Close the tub that houses a drone's live copper bars: 66.6 V, up to 660 A.

Measured from the middle of its rim, the tub is 150 x 56 mm outside. The end walls are 14 mm thick, the side walls 4 mm. M4 threads stand in the end walls at (±68, ±23). A foam gasket covers the whole rim. It is 3 mm thick when free, must be held at 2 mm, and then pushes back with about 0.05 MPa. The highest live screw head is 3.6 mm below the rim. The tub sits in a frame channel whose open edge is 10.5 mm above the rim, and nothing may stand out more than 1 mm beyond it.

Mist and wash water must stay out, and a fitter should be able to open it in the field. 400 a year.

A lid this close to live screws has to insulate, so it is phenolic laminate: a flat plate of 150 x 56 mm, milled to size with four holes. With 400 a year a mould isn't worth it.

Thickness is a matter of bowing. The foam along the two long sides pushes with about 54 N over the 136 mm between screws. At 6 mm the lid bows by roughly 0.25 mm, and the gasket keeps three quarters of its squeeze. At 3 mm it would be eight times as flexible, and the gasket would lose most of its squeeze in the middle.

Shoulder screws with an 8 mm shoulder stand on the rim: 6 mm of lid and 2 mm of gasket. So the fitter can't crush the foam, however hard he turns. The holes are 5.8 mm for the 5.5 mm shoulders. With heads of 2.4 mm the stack is 10.4 mm, about flush with the channel's edge.

CAD program (CadQuery, mm):

```python
"""Bus lid. Its screws' shoulders set the gasket's squeeze.
The origin is the middle of the lid's underside, 2 mm above the tub's rim; z points away from the tub."""

import cadquery as cq

TUB = (150, 56, 39)
TUB_END = 14
TUB_LID = 6
TUB_SCREW_Y = 23
SIDES = (-1, 1)
SHOULDER_D = 5.5
END_WALL_X = (TUB[0] - TUB_END) / 2
TUB_SCREWS, TUB_SCREW_HOLE = [(x * END_WALL_X, y * TUB_SCREW_Y) for x in SIDES for y in SIDES], SHOULDER_D + 0.3

result = (
    cq.Workplane("XY")
    .box(*TUB[:2], TUB_LID, centered=(True, True, False))
    .faces(">Z")
    .workplane(origin=(0, 0, TUB_LID))
    .pushPoints(TUB_SCREWS)
    .hole(TUB_SCREW_HOLE)
)
```
